- Bottom guard of a mixing paddle: it touches the tub so that the blades don't.
- Datum: paddle axis and the middle plane of two opposite spokes, positive toward the tub's floor.
- Spokes: 5 mm thick steel, 12 mm wide, ending at radius 67 mm. They carry the ring.
- Blades: outer radius 61 mm, lowest point at +2 mm.
- Rod: 13 mm hexagon steel on the paddle axis, ending at +5 mm.
- The paddle must pass a 170 mm pail opening.
- Worst load: the ring jams while the paddle is driven with 25 N m.
- Scraping, wet mortar, rinsing with water.
- 30,000 a year.

Spokes at radius 67 mm set the inside at 134 mm. I bend the ring from 3 x 8 mm strip of S355, which welds readily to the steel spokes, and the finished paddle is zinc plated against rust.

The outside is then 140 mm: 9 mm beyond the blades all round, and well inside the pail's opening.

The strip stands on edge. Its 8 mm height covers all but 0.5 mm of the spokes' ends for welding and still lets the ring sit off centre, from -2 to +6 mm. It therefore meets the floor 1 mm before the rod, 3.5 mm before the spokes and 4 mm before the blades.

If the ring jams, the two welds at radius 67 mm share the 25 N m: 25 / (2 x 0.067) = about 187 N each.

The model, in FreeCAD:

```python
"""Paddle ring. z = 0 is its upper edge, at -2 mm from the spokes' middle plane; z runs toward the tub's floor."""

import FreeCAD as App
import Part
from FreeCAD import Vector

HOOP_D = 140
HOOP = (3, 8)

bore = HOOP_D - 2 * HOOP[0]
outside = HOOP_D
high = HOOP[1]

result = Part.makeCylinder(outside / 2, high).cut(Part.makeCylinder(bore / 2, high))
Part.show(result)
```
